Sauce leaves the foot of a hand pump sideways and must reach a valve cup that stands higher up and further forward. This part is the link, and it also carries the cup.

- Start: horizontal, 10 mm from the pump's axis, in a socket 12.1 mm across and 0.5 mm deep.
- End: vertical, 54 mm from the pump's axis and 93.2 mm above the start's centre line, in a socket of the same size.
- Passage in both neighbours: 10.4 mm; no step that holds sauce.
- The pump cylinder beside it is 31 mm across.
- Pressure 2 bar with the outlet blocked, which also pushes the cup down with 77 N along its axis.
- Permanent, leak-tight joints; acidic food; brushed out daily.
- 3,000 a year.

One bent tube does the job with no joint between its ends. It is 304, 12 mm outside with a 0.8 mm wall, so its 10.4 mm bore runs flush into both neighbours.

The worst load is the cup's 77 N on a 44 mm lever to the lower weld. With a section modulus of 74 mm³ that is 46 MPa, well below yield.

The bend has a 25 mm radius, about two diameters, which a mandrel can form without flattening the bore and a brush can follow. It leaves 19 mm straight at the start and 68 mm at the top: enough to clamp in the bender and to keep both ends square for welding. The upright leg passes the cylinder with 32 mm between them, which leaves room for the torch. After welding it is passivated.

The part in OpenSCAD (millimetres):

```openscad
// Elbow. The origin is the centre of its start, 10 mm in front of the pump's axis; Z is up and -Y forward.

$fn = 192;

HEIGHT = 255;
LID_T = 1.5;
SPOUT_Y = -54;  // the cup's axis, in front of the pump's
CAP_H = 12.5;
CAP_TOP = 3;
PISTON_H = 40;
SPRING_FITTED = 86;
BALL_D = 12.7;
LIFT = 4.5;
SEAT_ANGLE = 30;
GUARD_T = 2;
PORT_DROP = 17;  // the port lies above the middle of the pump's lifted inlet ball
PORT_FLAT = 10.5;
OUTLET_TAIL_H = 6;
OUTLET_GAP = 1;  // the welded pump's cup may stand this much higher or lower
ELBOW_R = 25;
TUBE_D = 12;
TUBE_WALL = 0.8;
PASSAGE = TUBE_D - 2 * TUBE_WALL;  // throats and port are flush with the tubes' bore
SOCKET_H = 0.5;
FLANGE_H = 1.5;
PLUG_H = 15;
PRONG_H = 7;

// Height of a valve seat's cone from its apex to diameter d.
function taper(d) = d / 2 / tan(SEAT_ANGLE);

Z_UNDER = HEIGHT - LID_T;
Z_PISTON = HEIGHT + CAP_H - CAP_TOP;
Z_SPRING = Z_PISTON - PISTON_H - SPRING_FITTED;
Z_INLET = Z_SPRING - GUARD_T;
Z_OUTLET = Z_UNDER - FLANGE_H - OUTLET_GAP;
BALL_RISE = BALL_D / 2 / sin(SEAT_ANGLE);  // a seated ball's centre above the cone's apex
Z_OUTLET_BALL = Z_UNDER - FLANGE_H - PLUG_H - PRONG_H
    - sqrt(pow(BALL_D, 2) - pow(PASSAGE, 2)) / 2 - LIFT;
OUTLET_APEX = Z_OUTLET - Z_OUTLET_BALL + BALL_RISE;
OUTLET_H = OUTLET_APEX - taper(PASSAGE) + OUTLET_TAIL_H;
Z_PORT = Z_INLET - PORT_DROP;
ELBOW_Y = SOCKET_H - PORT_FLAT;
ELBOW_RUN = ELBOW_Y - SPOUT_Y - ELBOW_R;
ELBOW_RISE = Z_OUTLET - OUTLET_H + SOCKET_H - Z_PORT - ELBOW_R;

eps = 0.01;  // overlap of the straight tubes with the bend

// The tube's cross-section.
module tube_section() {
    difference() {
        circle(d = TUBE_D);
        circle(d = TUBE_D - 2 * TUBE_WALL);
    }
}

// From the side port up to the outlet body
module elbow() {
    rotate([90, 0, 0])
        linear_extrude(height = ELBOW_RUN + eps)
            tube_section();

    translate([0, -ELBOW_RUN, ELBOW_R])
        rotate([0, 90, 180])
            rotate_extrude(angle = 90)
                translate([ELBOW_R, 0])
                    tube_section();

    translate([0, -ELBOW_RUN - ELBOW_R, ELBOW_R - eps])
        linear_extrude(height = ELBOW_RISE + eps)
            tube_section();
}

elbow();
```
